Liquid drops onto this disc and leaves its rim as fine, even droplets. Each machine has two, so 2,000 a year.

Everything is measured down from the flat underside of the atomizer's body. A 5 mm motor shaft comes out in the middle and ends at 6.5. It has a flat 2.1 from its axis and an M3 thread in its end. The liquid, up to 4 L/min, falls from a 5 mm hole 8.5 off the axis. Two M3 screw heads, 5.7 wide and 9.5 off the axis, stand 1.65 below the underside. The disc must not touch the body or these heads.

Seen from above it runs clockwise, at up to 14,000 rpm; the motor gives 0.17 N m, 0.3 at peak. Droplet size is set by speed, so balance matters. Crop chemicals wet it all day, and users take it off to clean it.

Acetal suits crop chemicals, and moulding repeats the balance and the fine vanes from disc to disc. At 70 mm diameter the rim runs at 51 m/s at full speed, and the spin stress at the bore is only about 3 MPa.

The floor is 2 mm thick, its top 7 mm below the body. Twenty-four curved vanes, 1.2 mm wide and 2.6 mm high, begin 14.4 mm from the axis. That leaves an open well under the feed hole at 8.5 mm, where the liquid spreads before the vanes share it out and bring it up to speed.

A 10 mm hub rises to 1 mm below the body. Its D-shaped bore takes the torque on the shaft's flat, and one M3 screw from below holds the disc on, so it comes off for cleaning. The bore tapers slightly for the mould. All vanes lie in one half of the mould. Three pin gates feed the disc from its underside, evenly spaced on a 10 mm circle round the screw's head: a gate at the rim would leave a scar where the droplets form, and filling from one side would pull the disc out of round.

With upright flanks, 24 vanes would grip the mould. So each flank has 0.5° of draft, which narrows the vanes from 1.2 mm at the floor to about 1.15 mm at the top.

The part in CadQuery (millimetres):

```python
"""Spray disc. z points up, and the underside of the atomizer's body lies at z = -209."""

import math

import cadquery as cq

SPIN_SHAFT = 5
DISC_D, DISC_Z, DISC_T, DISC_HUB, VANES = 70, -218, 2, (10, -210, -215.5), 24
CLEAR = {3: 3.4, 4: 4.5, 5: 5.5, 6: 6.6}

hub, hub_top, shaft_end = DISC_HUB
floor, r = DISC_Z + DISC_T, DISC_D / 2

# curved, with 0.5 degrees of draft on each flank
arc = cq.Wire.assembleEdges(
    [cq.Edge.makeThreePointArc(cq.Vector(15, 0, 0), cq.Vector(25, 2, 0), cq.Vector(32.5, 7.5, 0))]
)
vane = cq.Solid.makeLoft(
    [
        arc.offset2D(width / 2)[0].moved(cq.Location((0, 0, floor + height)))
        for height, width in ((0, 1.2), (2.6, 1.154))
    ],
    True,
)
vanes = cq.Workplane().newObject(
    [vane.rotate((0, 0, 0), (0, 0, 1), 360 * k / VANES) for k in range(VANES)]
)

# D-bore for the shaft's flat
bore_r, flat = SPIN_SHAFT / 2 + 0.03, SPIN_SHAFT / 2 + 0.63 - 1
depth = hub_top - shaft_end
draft = depth * math.tan(math.radians(0.5))
half = math.sqrt(bore_r**2 - flat**2)
half_top = math.sqrt((bore_r + draft) ** 2 - (flat + draft) ** 2)
bore = (
    cq.Workplane("XY", origin=(0, 0, shaft_end))
    .moveTo(flat, half)
    .threePointArc((-bore_r, 0), (flat, -half))
    .close()
    .workplane(offset=depth)
    .moveTo(flat + draft, half_top)
    .threePointArc((-bore_r - draft, 0), (flat + draft, -half_top))
    .close()
    .loft(ruled=True)
)

disc = (
    cq.Workplane("XZ")
    .polyline(
        [
            (CLEAR[3] / 2, DISC_Z),
            (r, DISC_Z),
            (r - 0.2, floor),
            (hub / 2, floor),
            (hub / 2 - 0.2, hub_top),
            (CLEAR[3] / 2, hub_top),
        ]
    )
    .close()
    .revolve(360, (0, 0, 0), (0, 1, 0))
    .union(vanes)
    .cut(bore)
)

result = disc
```
